We need the shaft that carries a wearable robot arm on its fixed post. Datum: the inboard face of the arm's end plate; lengths run outboard from there.

- End plate: 12 mm thick, bored 25 mm, with six M5 threads on a 40 mm circle
- Two ball bearings, bore 20 mm, at 16 to 28 and 52 to 64, with a loose spacer between them
- A second spacer to 71.5, then a gear, bore 20 mm, to 86.5, with a keyway for a 6 x 6 x 14 key
- A 3 mm washer and an M16 x 1.5 nut, 8 mm thick, clamp the stack
- A 6 x 2.5 mm magnet on the axis, its outer face at 99.5, read by a magnetic angle sensor

At the first bearing the shaft sees 67 N m of bending. The gear drives it with up to 43 N m, either way. Indoors, dry. Two a year.

Everything sits on one axis, so I turn the shaft from bar with all its seats in one chucking. The material is 303 stainless: it needs no coating on the seats, and it hardly disturbs the magnet's field.

A 52 mm flange, 6 thick, lies against the plate's inboard face and takes the six screws. A 25 mm pilot runs through the plate and on to 16, where its step locates the first bearing. From there the shaft is 20 mm. At that step, bending gives 32 x 67,000 / (π x 20³) = 85 MPa and torsion 27, about 97 combined, under half the yield.

The 20 mm seat stops at 86, half a millimetre inside the gear, so the washer clamps the gear and not the shaft. A 3 mm relief lets the thread run out. The key's seat is 3.5 deep. A 6.1 mm pocket in the end holds the magnet flush.

The model, in CadQuery:

```python
"""Shoulder shaft."""

import cadquery as cq

M5_CLEARANCE = 5.5
KEY_WIDTH = 6  # key to DIN 6885 for a shaft of 20
PLAY = 0.04
B6004_BORE = 20
MAGNET_T = 2.5
MAGNET_SEAT = 6.1
SHOULDER_WHEEL_FACE = 15
SHOULDER_WHEEL_BORE = 20
KEY_LONG = 14
WHEEL_LEVEL = 13
POST = 50
POST_IN = -238
POST_OUT = POST_IN - POST
POST_LIP = 2
PLATE_T = 6
CROSS_OUT = POST_IN + 2
CROSS_T = 12
CROSS_IN = CROSS_OUT + CROSS_T
SHAFT_FLANGE = 52
SHAFT_FLANGE_T = 6
SHAFT_PILOT = 25
SHAFT_THREAD = 16
SHAFT_RELIEF = 13.6
SHAFT_SCREW_CIRCLE = 40
SHAFT_SEAT = CROSS_IN - POST_IN + POST_LIP
SHORT_SPACER = PLATE_T + 1.5
SHAFT_WHEEL = CROSS_IN - POST_OUT + SHORT_SPACER
SHAFT_STEP = SHAFT_WHEEL + SHOULDER_WHEEL_FACE - 0.5
SHAFT_END = SHAFT_WHEEL + WHEEL_LEVEL + SHOULDER_WHEEL_FACE
SHAFT_KEY = SHAFT_STEP - KEY_LONG / 2
KEY_FLOOR = SHOULDER_WHEEL_BORE / 2 - 3.5

flange_r = SHAFT_FLANGE / 2
pilot_r = (SHAFT_PILOT - PLAY) / 2
bearing_r = B6004_BORE / 2
relief_r = SHAFT_RELIEF / 2
thread_r = SHAFT_THREAD / 2
magnet_r = MAGNET_SEAT / 2

# A turned section as (radius, z) points
SHAFT_SECTION = [
    (0, -SHAFT_FLANGE_T),
    (flange_r - 0.5, -SHAFT_FLANGE_T), (flange_r, -SHAFT_FLANGE_T + 0.5),
    (flange_r, -0.5), (flange_r - 0.5, 0),
    (pilot_r, 0),
    (pilot_r, SHAFT_SEAT - 0.5), (pilot_r - 0.5, SHAFT_SEAT),
    (bearing_r, SHAFT_SEAT),
    (bearing_r, SHAFT_STEP - 0.5), (bearing_r - 0.5, SHAFT_STEP),
    (relief_r, SHAFT_STEP), (relief_r, SHAFT_STEP + 3),
    (thread_r, SHAFT_STEP + 3),
    (thread_r, SHAFT_END - 1), (thread_r - 1, SHAFT_END),
    (magnet_r, SHAFT_END), (magnet_r, SHAFT_END - MAGNET_T),
    (0, SHAFT_END - MAGNET_T),
]

shaft = cq.Workplane("XZ").polyline(SHAFT_SECTION).close().revolve(360, (0, 0), (0, 1))

# Seat for a DIN 6885 B key on the +x side; its round ends lie beyond the key
key_seat = (
    cq.Workplane("YZ", origin=(KEY_FLOOR, 0, SHAFT_KEY))
    .slot2D(KEY_LONG + KEY_WIDTH, KEY_WIDTH, 90)
    .extrude(KEY_FLOOR)
)

# Clearance holes
screw_holes = (
    cq.Workplane("XY", origin=(0, 0, -SHAFT_FLANGE_T))
    .polarArray(SHAFT_SCREW_CIRCLE / 2, 30, 360, 6)
    .circle(M5_CLEARANCE / 2)
    .extrude(16)
)

result = shaft.cut(key_seat).cut(screw_holes)
```
